Please design the piece that ends a steel column and carries a rotating instrument head. The column is a pipe of 60.3 × 3.6 mm in weldable steel.

Take the joint face as datum. The head's flange above it is 120 mm across and has six M8 threads, right through its 12 mm and with 3.5 mm free above them, on a 100 mm circle at 30°, 90° and so on. It has a central recess of 60 mm, 7 mm deep, with screw heads in its upper 4 mm, and a 6 mm pin at 0° on the same circle that stands out 7.5 mm. An O-ring in its face, between diameters of 66 and 72 mm, needs a flat opposite. The screws can only be driven from below, beside the pipe.

Loads: 1.05 kN of weight, up to 220 N m of bending and 90 N m of torque. Outdoors, all weathers. The head must stand true to the column's lower end. 60 a year.

It has to be welded to the pipe, so it is S235, turned as a disc of 120 mm, 8 mm thick. Underneath, a socket of 60.5 mm, 4 mm deep, centres the pipe for welding. The middle stays closed and shuts the column's top.

On the joint face a boss of 59.96 mm, 2.5 mm high, centres the head in its recess. The ring outside it is plain and flat for the O-ring.

Six 9 mm holes take M8 × 20 screws from below: 8 mm in the plate and 12 mm in the thread. Bending loads the worst screw with 2 × 220/(6 × 0.05) = 1.5 kN, little for an M8. A 13 mm screw head on this circle stays 13 mm clear of the pipe, which leaves room for the weld. The pin gets a 6.2 mm hole.

Welding pulls the disc, so it is first turned with 1 mm left on the joint face and all over the boss. Both are finished to size in one setting and the bolt holes and the pin's hole are drilled afterwards, true to the column's lower flange.

S235 rusts outdoors, so the finished column is painted. The joint face, the boss and the pin's hole are masked, as the boss has only 0.04 mm of play and the pin 0.2 mm, and are greased when the head goes on.

CAD program (CadQuery, mm):

```python
"""Top flange."""

import cadquery as cq

CLEAR = {2: 2.4, 3: 3.4, 4: 4.5, 5: 5.5, 6: 6.6, 8: 9}
PLAY = 0.02
LEAD = 0.5
COLUMN_SOCKET = 60.5
COLUMN_SUNK = 4
TOP_FLANGE_T = 8
FLANGE_R = 60
FLANGE_PILOT_R = 30
FLANGE_BOLT_R, FLANGE_DOWEL_D = 50, 6


pilot = FLANGE_PILOT_R - PLAY
spigot = cq.Workplane("XY").circle(pilot).extrude(2.5).faces(">Z").edges().chamfer(LEAD)
socket = cq.Workplane("XY", origin=(0, 0, -TOP_FLANGE_T)).circle(COLUMN_SOCKET / 2).extrude(COLUMN_SUNK)

flange = (
    cq.Workplane("XY")
    .circle(FLANGE_R)
    .extrude(-TOP_FLANGE_T)
    .cut(socket)
    .faces("<Z or >Z")
    .edges()
    .chamfer(LEAD)
    .union(spigot)
)

flange = (
    flange.copyWorkplane(cq.Workplane("XY"))
    .polarArray(FLANGE_BOLT_R, 30, 360, 6)
    .hole(CLEAR[8], TOP_FLANGE_T)
)
flange = (
    flange.copyWorkplane(cq.Workplane("XY"))
    .pushPoints([(FLANGE_BOLT_R, 0)])
    .hole(FLANGE_DOWEL_D + 0.2, TOP_FLANGE_T)
)

result = flange
```
